One backbone carries a towed underwater vehicle's hull and equipment. Positions are x/y in mm: x to port of the midline, y aft of the front posts.

- M8 through: frame ±160/446, ±160/640, ±75/1314; tie rod −20.35/322; housing ±70/395.5, ±70/752.5.
- M6 through, drives: 28 and 68/1001 and 1083; −28 and −68/977 and 1059.
- M6 held here: ±59/1223, ±59/1267; ±93/835, 1000, 1165; ±92/374; ±40/408, 675, 735; 0/820.
- M5 held here: ±22/291; ±23.4/918.5; 0/878.
- 6 mm dowel: 0/784.
- Pass: 40 mm altimeter 0/905; 22 mm plug 0/954.
- Keep open: 50 mm flood holes ±32/505, 585.
- Levers, 9.53 thick, pass at ±89/1245 and must stop 19.25 fore and aft.
- Stay block: M8 ±16/1221.9, from below, flush; pull 1.9 kN, forward and 35° up.
- Flaps begin at x ±112.
- Seawater; 4 yearly.

Every fixing position lies in one plane, so a flat plate does the whole job. It is 7.94 mm 6061-T6 with a laser-cut outline and large openings. The small holes are drilled, because many are then tapped. The thickness gives an M6 screw 1.3 diameters of thread.

The plate is 210 mm wide, 7 mm clear of each flap. Ears widen it to 356 mm only at y 446 and 640, where the frame bolts lie far out.

A 130 by 150 mm window at y 545 leaves all four flood holes open. A second, 130 by 70 mm, lies at y 1140. A 41 mm hole passes the altimeter and a 28 mm one the plug.

Slots 13 mm wide and 38.5 mm long let the levers swing, and their ends are the stops. The dowel hole is reamed.

The stay block's two screws are countersunk from below, which leaves the underside flush. The edges are broken on both sides.

The part in FreeCAD (millimetres):

```python
"""Keel."""

import math
import FreeCAD as App
import Part
from FreeCAD import Vector

SIDES = (1, -1)  # port, starboard
CLEAR = {3: 3.4, 4: 4.5, 5: 5.5, 6: 6.6, 8: 9, 10: 11, 12: 13}
SUNK = {6: (13.44, 13.8, 4), 8: (17.92, 18.3, 5)}  # ISO 10642: head, countersink, key
POST_Y = (0, 1314)
DECK_Z = 118
LEG_Y = (446, 880)
SPAR_Y = (LEG_Y[0], 640)
ROOT_BOLT_X = 160
HANGER_X = 75
ANODE_Y = 790
SPINE_T = 12.7
LUG = (28, 25.4, 12.7)
TIE_AT = (-(SPINE_T + LUG[0]) / 2, 322)
STAY_Y = 700
STAY_Z = 566
STAY_SLOPE = 35
STAY_RISE = 24
STAY_SCREWS = [(x, -36) for x in (-16, 16)]
FOIL_T = 25.4
TAIL_Y = (835, 1000, 1165)
TAIL_ROOT_X = 93
FLAP_Y = 1245
BLOCK_BOLT = 24
BLOCK_PITCH = 44
END_PLAY = 0.3
BUSH_FLANGE = 1
ROOT_BLOCK_X = 83
LEVER_X = ROOT_BLOCK_X + BUSH_FLANGE + END_PLAY
LEVER_T = 9.53
LINK_L = 215
KEEL_T, KEEL_HALF, KEEL_FRONT, KEEL_EAR, KEEL_Z = 7.94, 105, 255, 18, DECK_Z + FOIL_T
KEEL_WINDOWS = [(545, 130, 150), (1140, 130, 70)]  # y, width, length
LEVER_SLOT = (13, 38.5)  # its ends stop the lever at 22 degrees, well short of the linkage's dead centre
PAYLOAD_Y, PAYLOAD_PITCH = 705, (80, 60)  # four M6 threads under the keel for an instrument
SENSOR_WAY, SENSOR_WAY_D = (0, 954), 28  # the angle sensors' lead passes the keel here
BELLY_Z = KEEL_Z + KEEL_T
TUBE_Y = 354
TUBE_L = 440
COLLAR_L = 20
RAMP_L = 12
CAP_Y = TUBE_Y + TUBE_L
DOWEL_Y = CAP_Y - COLLAR_L / 2
DOWEL = (6, 28)
SADDLE_T = 19.05
SADDLE_Y = (TUBE_Y + COLLAR_L + RAMP_L + SADDLE_T / 2, CAP_Y - COLLAR_L - RAMP_L - SADDLE_T / 2)
SADDLE_BOLT_X = 70
DRIVE_X = 48
DRIVE_Y = FLAP_Y - LINK_L
CASE_FEET = [(x, y) for x in (-20, 20) for y in (-29, 53)]
LAMP_BAR_SCREWS = [(side * x, y) for side in SIDES for x, y in ((92, 374), (40, 408))]
BRACKET_SCREWS = [(x, 291) for x in (-22, 22)]
ALTIMETER_Y = 905
ALTIMETER_D = 40
ALTIMETER_SCREWS = [(27 * math.sin(math.radians(a)), ALTIMETER_Y + 27 * math.cos(math.radians(a))) for a in (60, 180, 300)]


def sin(degrees):
    return math.sin(math.radians(degrees))


def cos(degrees):
    return math.cos(math.radians(degrees))


def grid(across, along):
    return [(a * across / 2, b * along / 2) for a in (-1, 1) for b in (-1, 1)]


def round_corners(solid, r):
    return solid.makeFillet(r, [e for e in solid.Edges if e.BoundBox.ZLength > KEEL_T / 2])


def window(x, y, width, length, r):
    corner = Vector(x - width / 2, y - length / 2, 0)
    return round_corners(Part.makeBox(width, length, KEEL_T, corner), r)


def seat(x, y, d, depth, lead_in):
    """A bore with a lead-in at its mouth."""
    mouth = Vector(x, y, 0)
    bore = Part.makeCylinder(d / 2, depth, mouth)
    return bore.fuse(Part.makeCone(d / 2 + lead_in, d / 2, lead_in, mouth))


def countersunk(x, y, d, depth):
    return seat(x, y, CLEAR[d], depth, (SUNK[d][1] - CLEAR[d]) / 2)


STAY_L = (STAY_Z - BELLY_Z - STAY_RISE) / sin(STAY_SLOPE)  # from the pin to the block's aft face
STAY_FOOT = Vector(0, STAY_Y + STAY_L * cos(STAY_SLOPE), BELLY_Z)
TAIL_ROOTS = [(side * TAIL_ROOT_X, y) for side in SIDES for y in TAIL_Y]
SADDLE_BOLTS = [(side * SADDLE_BOLT_X, y) for y in SADDLE_Y for side in SIDES]
DRIVE_BOLTS = [(side * (DRIVE_X + x), DRIVE_Y + side * y) for side in SIDES for x, y in CASE_FEET]
BLOCK_BOLTS = [(side * (ROOT_BLOCK_X - BLOCK_BOLT), FLAP_Y + way * BLOCK_PITCH / 2) for side in SIDES for way in (-1, 1)]
ROOT_BOLTS = [(side * ROOT_BOLT_X, y) for y in SPAR_Y for side in SIDES]
HANGER_BOLTS = [(side * HANGER_X, POST_Y[1]) for side in SIDES]
LEVER_SLOTS = [(side * (LEVER_X + LEVER_T / 2), FLAP_Y) for side in SIDES]
STAY_BOLTS = [(x, STAY_FOOT.y + y) for x, y in STAY_SCREWS]
PAYLOAD_THREADS = [(x, PAYLOAD_Y + y) for x, y in grid(*PAYLOAD_PITCH)]
KEEL_THREADS = [(6, BLOCK_BOLTS + TAIL_ROOTS + LAMP_BAR_SCREWS + PAYLOAD_THREADS + [(0, ANODE_Y + 30)]), (5, BRACKET_SCREWS + ALTIMETER_SCREWS)]

ear, rear = ROOT_BOLT_X + KEEL_EAR, POST_Y[1] + KEEL_EAR
edge = [(KEEL_HALF - 55, KEEL_FRONT), (KEEL_HALF, KEEL_FRONT + 70)]
for y in SPAR_Y:
    edge += [(KEEL_HALF, y - 2 * KEEL_EAR), (ear, y - KEEL_EAR), (ear, y + KEEL_EAR), (KEEL_HALF, y + 2 * KEEL_EAR)]
edge += [(KEEL_HALF, rear)]
outline = [Vector(x, y, 0) for x, y in edge + [(-x, y) for x, y in reversed(edge)]]
keel = Part.Face(Part.makePolygon(outline + outline[:1])).extrude(Vector(0, 0, KEEL_T))
keel = round_corners(keel, 10)

cuts = [window(0, y, width, length, 25) for y, width, length in KEEL_WINDOWS]
cuts += [window(x, y, *LEVER_SLOT, 1.5) for x, y in LEVER_SLOTS]
for d, places in [(CLEAR[8], ROOT_BOLTS + HANGER_BOLTS + SADDLE_BOLTS + [TIE_AT]), (CLEAR[6], DRIVE_BOLTS), (ALTIMETER_D + 1, [(0, ALTIMETER_Y)]),
                  (SENSOR_WAY_D, [SENSOR_WAY]), (DOWEL[0], [(0, DOWEL_Y)]), *KEEL_THREADS]:
    cuts += [Part.makeCylinder(d / 2, KEEL_T, Vector(x, y, 0)) for x, y in places]
cuts += [countersunk(x, y, 8, KEEL_T) for x, y in STAY_BOLTS]  # flush, so that the keel slides in over the tailplane

result = keel.cut(cuts).removeSplitter()
Part.show(result)
```
